Design the lever through which an air cylinder closes one jaw of a jug gripper. Distances are from the axis of the jaw's shaft; "out" is away from the jugs.

- Shaft: 30 mm, with a key of 8 × 7 × 45 mm on its top.
- Cylinder: a clevis with a 20 mm gap and a 20 mm pin, 150 mm up and 35 mm out. Its slot is 40 mm deep from the pin. It pushes 2.5 kN outward. The pin needs a bush of 23 mm outside diameter, 15 mm long.
- Tie: a flat bar, 50 × 25 mm, leads part of the torque to a farther hanger. Its inner face is 55 mm out and its middle 44 mm down, with M8 clearance holes 29 and 59 mm down.
- The gripper must be light, and oil drips on it.
- 400 levers a year.

The key decides the material. The push makes 2.5 kN × 150 mm = 375 N m. If the tie's joint ever slackens, the key takes all of it: 25 kN on a key flank of 37 × 3 mm, about 225 MPa. That is too near the yield of common aluminium, so the lever is 7075-T6, which is still light.

It is milled from plate, 45 mm thick to match the key's length. One flat outline runs from the 60 mm wide hub up to the eye and out to a foot for the tie. The foot's face lies 55 mm out and has two M8 threads, 18 mm deep.

Round the eye the plate is thinned to 19.6 mm, within a 40 mm radius, so the clevis fits with 0.2 mm a side. Where the thin part ends, the bending stress is about 14 MPa. An M8 set screw fixes the lever along the shaft.

The part in CadQuery (millimetres):

```python
"""Jaw lever. The origin is on the shaft's axis, in the middle of the lever's thickness; x is up, y out and z along the shaft."""

import math
import cadquery as cq

PITCH = {3: 0.5, 4: 0.7, 5: 0.8, 6: 1, 8: 1.25, 10: 1.5, 12: 1.75, 14: 2, 16: 2, 20: 2.5}
TAP_DRILL = {3: 2.5, 4: 3.3, 5: 4.2, 6: 5, 8: 6.8, 10: 8.5, 12: 10.2, 14: 12, 16: 14, 20: 17.5}
JAW_D = 30
JAW_KEY = (8, 7, 45)
HUB_W = 60
HANGER = (50, 25, 450)
TIE_DROP = 44
LEVER, LEVER_OUT, LEVER_T, LEVER_EYE_T, LEVER_RELIEF, LEVER_BUSH = 150, 35, 45, 19.6, 80, (23, 15)


def polar(r, angle, about=(0, 0)):
    return about[0] + r * math.cos(math.radians(angle)), about[1] + r * math.sin(math.radians(angle))


def belt(circles):
    """The outline drawn counter-clockwise round circles (x, y, r); a negative r is a hollow of the outline."""
    normals = []
    for (ax, ay, ra), (bx, by, rb) in zip(circles, circles[1:] + circles[:1]):
        ratio = (ra - rb) / math.hypot(bx - ax, by - ay)
        normals.append(math.degrees(math.atan2(by - ay, bx - ax) - math.acos(ratio)))
    x, y, r = circles[0]
    outline = cq.Workplane("XY").moveTo(*polar(r, normals[-1], (x, y)))
    for k, (x, y, r) in enumerate(circles):
        come, go = normals[k - 1], normals[k]
        turn = (go - come) % 360 if r > 0 else -((come - go) % 360)
        next_x, next_y, next_r = circles[(k + 1) % len(circles)]
        outline = (
            outline
            .threePointArc(polar(r, come + turn / 2, (x, y)), polar(r, go, (x, y)))
            .lineTo(*polar(next_r, go, (next_x, next_y)))
        )
    return outline.close()


def tapped(size, depth):
    """Blind tapped hole down -y from the origin, drilled three pitches deeper than the thread."""
    r, floor = TAP_DRILL[size] / 2, -(depth + 3 * PITCH[size])
    return (
        cq.Workplane("XY")
        .polyline([(0, 1), (size / 2, 1), (size / 2, -depth), (r, -depth), (r, floor), (0, floor - 0.6 * r)])
        .close()
        .revolve(360, (0, 0), (0, 1))
    )


KEY_TOP = {35: 20.8, 30: 18.3, 19: 12.3}  # DIN 6885 hub keyways, from the axis
HANGER_SCREWS = [TIE_DROP + 15, TIE_DROP - 15]


def keyed_bore(length):
    """Bore, keyway and set screw of a piece on a jaw's shaft."""
    return (
        cq.Workplane("XY")
        .circle(JAW_D / 2)
        .extrude(length, both=True)
        .union(cq.Workplane("XY").box(KEY_TOP[JAW_D], JAW_KEY[0], length, centered=(False, True, True)))
        .union(cq.Workplane("XZ").circle(8 / 2).extrude(length))
    )


LEVER_EYE, LEVER_SOLE, LEVER_TOE, LEVER_HEEL = (LEVER, LEVER_OUT), HUB_W / 2 + HANGER[1], HANGER[0] / 2 - TIE_DROP, -HANGER[0] / 2 - TIE_DROP  # its foot takes the tie
LEVER_OUTLINE = [
    (0, 0, HUB_W / 2),
    (*LEVER_EYE, 19),
    (LEVER_TOE + 20, LEVER_SOLE - 5, -12),
    (LEVER_TOE, LEVER_SOLE - 3, 3),
    (LEVER_HEEL, LEVER_SOLE - 3, 3),
    (LEVER_HEEL, LEVER_SOLE - 28, 3),
]

lever = (
    belt(LEVER_OUTLINE)
    .extrude(LEVER_T / 2, both=True)
    .cut(keyed_bore(LEVER_T))
    .cut(cq.Workplane("XY").center(*LEVER_EYE).circle(LEVER_BUSH[0] / 2).extrude(LEVER_T, both=True))
)
for drop in HANGER_SCREWS:
    lever = lever.cut(tapped(8, 18).translate((-drop, LEVER_SOLE, 0)))
for way in (1, -1):
    relief = (
        cq.Workplane("XY", origin=(*LEVER_EYE, way * LEVER_EYE_T / 2))
        .circle(LEVER_RELIEF / 2)
        .extrude(way * LEVER_T)
    )
    lever = lever.cut(relief)

result = lever
```
